Three of these sweep hard floors from the brush of a robot vacuum, turning at 1,200 rpm about an axis 20 mm above the floor. Each stands in a slot of the brush's core, 1.6 mm wide and 147.3 mm long, which runs from a radius of 7.5 mm to the core's surface at 11 mm. The housing round the brush has a radius of 21.5 mm, and the brush meets grit, hair and damp crumbs. That makes 180,000 a year.

To sweep, the blade has to touch the floor and bend, so it reaches to a radius of 20.6 mm: 0.6 mm into the floor, and 0.9 mm short of the housing.

NBR resists wear and greasy crumbs. The shape is flat, so it is cut from 1.5 mm sheet with a steel-rule die, which costs far less than a mould and leaves a square wiping edge. The thickness leaves 0.1 mm in the slot for glue.

The blade is 13.1 mm high. Of that, 3.5 mm sits in the core and 9.6 mm stands free, over six times its thickness, so it folds over grit instead of lifting the brush. It is as long as the core. The corners have a radius of 0.5 mm.

The model, in build123d:

```python
"""Roller blade."""

from build123d import *

DRAFT = 0.6
ROLLER_D = 40
CORE_FROM = -75.8
CORE_TO = 71.5
BLADE_R = ROLLER_D / 2 + 0.6  # the blades press on the floor; the bristles reach only into carpet


def outline(points, r=0):
    """A polygon; a third number in a point is that corner's own radius."""
    with BuildSketch() as sketch:
        with BuildLine():
            Polyline(*(p[:2] for p in points), close=True)
        make_face()
        for p in points:
            if radius := p[2] if len(p) > 2 else r:
                fillet(sketch.vertices().sort_by_distance((p[0], p[1], 0))[0], radius)
    return sketch.sketch


def rect(x0, x1, y0, y1, r=0):
    (x0, x1), (y0, y1) = sorted((x0, x1)), sorted((y0, y1))
    return outline([(x0, y0), (x1, y0), (x1, y1), (x0, y1)], r)


def prism(sketches, start, end, lean=DRAFT, along="z"):
    """Sketches extruded from start to end, their sides leaning in by lean. Along x a sketch lies in (y, z), along y in (x, z)."""
    plane, sign = {"z": (Plane.XY, 1), "x": (Plane.YZ, 1), "y": (Plane.XZ, -1)}[along]
    base, solids = plane.offset(sign * start), []
    way = plane.z_dir * sign * (end - start)
    for sketch in sketches if isinstance(sketches, list) else [sketches]:
        for face in sketch.faces():
            solid = Solid.extrude(base * face, way)
            if lean:
                flanks = [f for f in solid.faces() if abs(f.normal_at().dot(plane.z_dir)) < 0.5]
                solid = solid.draft(flanks, Plane(base.origin, z_dir=way), lean)
            solids.append(solid)
    return solids


def pad(sketches, start, end, lean=DRAFT, along="z"):
    add(prism(sketches, start, end, lean, along))


SLOT_ROOT = 7.5
BLADE_T = 1.5

with BuildPart() as part:
    pad(rect(CORE_FROM, CORE_TO, SLOT_ROOT, BLADE_R, 0.5), -BLADE_T / 2, BLADE_T / 2, 0)

result = part.part
```
